A wall cabinet hangs by its back on two hooks fixed to the wall. Design the back panel. Datum: centre of the frame, x across, z up.

- It fits between uprights at x = ±275, which are set after it, clamped against its edges and welded to them, and is joined to cross-beams at z = ±281.5 to ±318.
- Hooks: 44 mm wide, centred at x = ±201, tips at z = 278 when hung. The cabinet is lifted up to 40 mm to pass over them.
- Anchor nuts, 15 mm across corners, stand at x = ±166 and ±236, z = 229, and reach through the panel's plane.
- Seat plates behind the panel, from z = 240 to 306 and x = ±127 to ±275, carry the weight; their notches rest at z = 245.3. The hooks pull on the panel's inner face above, 325 N each.
- M6 securing screws pass at x = ±201, z = 256.5.
- A 45 mm cable bundle enters near the middle; its cover takes M4 screws at x = ±183, z = 15.

3,000 a year.

Weight goes through the seat plates, so the panel can be 1.21 mm DC01 like the rest of a light cabinet. It is a flat 550 × 633 mm sheet, turret punched with no bends, spot welded to beams and plates, MIG welded to the uprights along its edges, and powder coated. It needs no clearance in width, as the uprights are clamped up to it.

The two hook windows are 94 × 72 mm. The width clears both anchor nuts beside each hook. The height runs from z = 177.3 to 249.3: the lower edge still clears the nuts with the cabinet lifted 40 mm, and the upper edge lies above the notches, so the plates bear and not the thin sheet.

Four pressed ribs, 14 mm wide and 4 mm high, stiffen the flat areas above and below the cable opening. The lower two are 400 mm long; the upper two stop at 270 mm, which keeps 15 mm of flat sheet beside the hook windows. The opening is 350 × 100 mm with 6 mm corners. Securing screws get 7 mm holes.

The model, in FreeCAD:

```python
"""Back panel. y up, z into the cabinet."""

import FreeCAD as App
import Part
from FreeCAD import Vector

T = 1.21
CLEAR, CLINCH = {4: 4.5, 5: 5.5, 6: 7}, {4: 5.4, 6: 8.7}  # holes for screws and for clinch nuts, by thread
WIDTH = 598
HEIGHT = 639
ENTRY_R = 6
POST_W = 24
CROSS_L = WIDTH - 2 * POST_W
BACK, BACK_ENTRY, BACK_ENTRY_Z = (CROSS_L, HEIGHT - 6), (350, 100), 15
BACK_COVER_SCREWS = (-183, 183)
RIB_W, RIB_H, RIB_Z = 14, 4, (197, 228)
RIBS = [(s * z, length) for s, length in ((-1, 400), (1, 270)) for z in RIB_Z]  # the upper ones end at the hook windows
HOOK_X = (-201, 201)
KNEE_Z = 246
HOOK_SEAT = KNEE_Z - 0.7
HOOK_SCREW_Z = KNEE_Z + 10.5
HOOK_WINDOW, HOOK_WINDOW_Z = (94, 72), HOOK_SEAT - 32


def rounded_block(x, y, z, length, width, height, radius):
    """Block centred on x, y that stands on z, with its upright edges rounded."""
    block = Part.makeBox(length, width, height, Vector(x - length / 2, y - width / 2, z))
    upright = [e for e in block.Edges if abs(e.Vertexes[0].Z - e.Vertexes[1].Z) > 1e-6]
    return block.makeFillet(radius, upright)


def window(x, y, size):
    """Cutter for a rounded window through the sheet."""
    return rounded_block(x, y, 0, *size, T, ENTRY_R)


def holes(points, d):
    """Cutters for holes through the sheet."""
    return [Part.makeCylinder(d / 2, T, Vector(x, y, 0)) for x, y in points]


def rib(y, z, length, width, radius, height):
    """Body of an embossed rib that stands on z; the sizes are those of its flat top.

    A root of half the sheet's thickness goes down from z.
    """
    root = T / 2
    body = rounded_block(0, y, z - root, length + 2 * height, width + 2 * height, root + height, radius + height)
    top = [e for e in body.Edges if all(abs(v.Z - (z + height)) < 1e-6 for v in e.Vertexes)]
    return body.makeChamfer(height, top)


back = Part.makeBox(*BACK, T, Vector(-BACK[0] / 2, -BACK[1] / 2, 0))
back = back.cut(window(0, BACK_ENTRY_Z, BACK_ENTRY))
for x in HOOK_X:
    back = back.cut(window(x, HOOK_WINDOW_Z, HOOK_WINDOW))
for y, length in RIBS:
    back = back.fuse(rib(y, T, length, RIB_W, ENTRY_R, RIB_H))
    back = back.cut(rib(y, 0, length, RIB_W, ENTRY_R, RIB_H))
back = back.cut(holes([(x, BACK_ENTRY_Z) for x in BACK_COVER_SCREWS], CLINCH[4]))
back = back.cut(holes([(x, HOOK_SCREW_Z) for x in HOOK_X], CLEAR[6]))

result = back.removeSplitter()
Part.show(result)
```
